A desktop milling machine needs its work table. It slides 100 mm each way in x on a bed that leans 20° in y.

- Datum: middle of the underside, z up.
- Four carriages lie below at x = ±70, y = ±104. Each has four M5 threads, 8 deep, at ±18 in x and ±16 in y.
- A rack 10 wide and 222 long runs along x at y = -8. Its back lies at z = 3, and it has six M4 threads 38 apart. It pushes with up to 400 N.
- Frame posts stand 219 either side of mid-travel.
- Work up to 3 kg is held with M6 screws at many places. Nothing may stand above the top.
- The table's weight keeps the y drive free of play, so 6 kg or more is wanted.
- One cable clip, M4, underneath.
- Dry chips, frequent re-clamping. Two a year.

Weight is useful here, which is unusual for a moving part. A plate of 210 × 260 × 18 mm, with its holes and groove cut, weighs about 7.4 kg in C45 and only 2.6 kg in aluminium, so steel it is. It also gives the M6 threads a longer life. It is milled from plate and blackened.

The width leaves 14 mm to the posts at full travel. The 16 carriage screws sit in counterbores 8 deep, so their heads end 3 mm below the top. The 10 mm left under them lets an M5 × 16 screw reach 6 mm into the carriage.

A groove 10.1 wide and 3 deep locates the rack sideways and carries its back. Six M4 screws hold it from above.

For clamping there are 36 M6 holes in six columns 30 apart. The six rows lie clear of the carriage screws and the rack. The threads are blind, 14 deep, so chips don't fall through onto the guides.

The part in FreeCAD (millimetres):

```python
"""Table."""

import FreeCAD as App
import Part
from FreeCAD import Vector

UP = Vector(0, 0, 1)
DOWN = Vector(0, 0, -1)
SIDES = (-1, 1)
CLEAR = {3: 3.4, 4: 4.5, 5: 5.5, 6: 6.6, 8: 9}  # ISO 273 medium
SINK = {3: 6, 4: 8, 5: 9.5, 6: 11}  # counterbores for ISO 4762 heads
TAPPED = {3: 9, 4: 11, 5: 15, 6: 14, 8: 16}  # usual depth of a blind tapped hole
CARRIAGE_HOLES = [(a * 18, b * 16) for a in SIDES for b in SIDES]
X_RAIL_Y = 104
TABLE_W, TABLE_L, TABLE_T, TABLE_CORNER, TABLE_SINK, X_CARRIAGE_X = 210, 260, 18, 4, 8, 70
GRID_PITCH, GRID_COLUMNS, GRID_ROWS = 30, 6, (-104, -68, -44, 22, 60, 104)
RACK_GROOVE = 3
GROOVE_W = 10.1
RACK_SINK = 6
RACK_PITCH = {"Y": 38, "X": 38, "Z": 30}
RACK_SCREWS = 6
X_WORM_Y = -8
TABLE_CLIP = (-60, -60)


def row(count, pitch):
    """Evenly spaced places about 0."""
    return [(k - (count - 1) / 2) * pitch for k in range(count)]


TABLE_SEATS = [Vector(a * X_CARRIAGE_X + x, b * X_RAIL_Y + y, TABLE_T)
               for a in SIDES for b in SIDES for x, y in CARRIAGE_HOLES]
X_RACK_SEATS = [Vector(x, X_WORM_Y, TABLE_T) for x in row(RACK_SCREWS, RACK_PITCH["X"])]


def holes(piece, places, d, depth, way=DOWN):
    return piece.cut([Part.makeCylinder(d / 2, depth, place, way) for place in places])


def tapped(piece, places, thread, way=DOWN):
    return holes(piece, places, thread, TAPPED[thread], way)


def counterbored(piece, places, thread, sink, through, sink_d):
    piece = holes(piece, places, CLEAR[thread], through)
    return holes(piece, places, sink_d, sink)


piece = Part.makeBox(TABLE_W, TABLE_L, TABLE_T, Vector(-TABLE_W / 2, -TABLE_L / 2, 0))
piece = piece.makeChamfer(TABLE_CORNER, [e for e in piece.Edges if e.BoundBox.ZLength > TABLE_T / 2])
piece = piece.cut(Part.makeBox(2 * TABLE_W, GROOVE_W, RACK_GROOVE, Vector(-TABLE_W, X_WORM_Y - GROOVE_W / 2, 0)))
piece = counterbored(piece, TABLE_SEATS, 5, TABLE_SINK, TABLE_T, SINK[5])
piece = counterbored(piece, X_RACK_SEATS, 4, RACK_SINK, TABLE_T, SINK[5])
piece = tapped(piece, [Vector(x, y, TABLE_T) for x in row(GRID_COLUMNS, GRID_PITCH) for y in GRID_ROWS], 6)
piece = tapped(piece, [Vector(*TABLE_CLIP, 0)], 4, UP)

result = piece.removeSplitter()
Part.show(result)
```
